- Lets a small, steady stream of air into the last stage of an oil-sealed vacuum pump, which cushions the oil and stops it knocking.
- Wanted flow: 1 to 2 L/min with a full bar across it.
- It sits in the edge of a 16 mm iron plate, in a tapped M5 hole with a flat seat 11 mm in diameter.
- Measured from that seat, the hole runs 8 mm before it breaks into a 9 mm pocket. A sprung ball works in the pocket, so nothing may reach into it.
- Air must pass only through the metered opening, not round the thread.
- Surroundings: oil mist at up to 80 °C.
- It has to come out for cleaning with a common hand tool.
- Quantity: 3,000 a year.

Air at sonic speed passes about 0.2 L/s through each mm² of opening. A 0.4 mm hole has 0.126 mm², so it passes up to 1.5 L/min, inside the range wanted.

Drilled through the full 10 mm, such a hole would be 25 diameters deep. I bore 2 mm from the head and leave only the last 1.5 mm at 0.4, which a small drill manages.

The part is turned complete from 6061 bar, which cuts cleanly at this size and carries almost no load. The M5 shank is 7.5 mm long and stops 0.5 mm short of the pocket. A relief under the head lets the 8 mm head seat flat on the plate, and this face keeps air from going round the thread. A slot 1 mm wide and 1.2 deep takes a screwdriver.

CAD program (FreeCAD, mm):

```python
"""Bleed nozzle."""

import FreeCAD as App
import Part
from FreeCAD import Vector

PITCH = {5: 0.8, 6: 1, 8: 1.25}
NOZZLES = {"bleed": (5, 7.5, 8, 2, 0.4, 1.5), "dump": (6, 6.5, 10, 2.5, 1, 1)}
NOZZLE_TOP, NOZZLE_SLOT = 2.5, (1, 1.2)


def turned(*profile):
    """A solid of revolution about z from (diameter, z) corners."""
    points = [Vector(d / 2, 0, z) for d, z in profile]
    face = Part.Face(Part.makePolygon(points + points[:1]))
    return face.revolve(Vector(0, 0, 0), Vector(0, 0, 1), 360)


def ring(inside, outside, height):
    return turned((inside, 0), (outside, 0), (outside, height), (inside, height))


def groove(d, start, end, other):
    return ring(min(d, other), max(d, other), end - start).translated(Vector(0, 0, start))


def nozzle_form(name):
    """A nozzle's outside and its thread relief."""
    d, length, head, *_ = NOZZLES[name]
    return [(d - 1, -length), (d, 0.5 - length), (d, 0), (head, 0), (head, NOZZLE_TOP)], (d - PITCH[d] - 0.3, -1.6, 0)


name = "bleed"

(d, length, head, bore, orifice, land), (profile, relief) = NOZZLES[name], nozzle_form(name)
piece = turned((orifice, -length), *profile, (orifice, NOZZLE_TOP))
piece = piece.cut(groove(*relief, d + 1))
piece = piece.cut(Part.makeCylinder(bore / 2, NOZZLE_TOP + length - land, Vector(0, 0, land - length)))

slot_width, slot_depth = NOZZLE_SLOT
slot_corner = Vector(-(head + 2) / 2, -slot_width / 2, NOZZLE_TOP - slot_depth)
piece = piece.cut(Part.makeBox(head + 2, slot_width, slot_depth, slot_corner))

result = piece.removeSplitter()
Part.show(result)
```
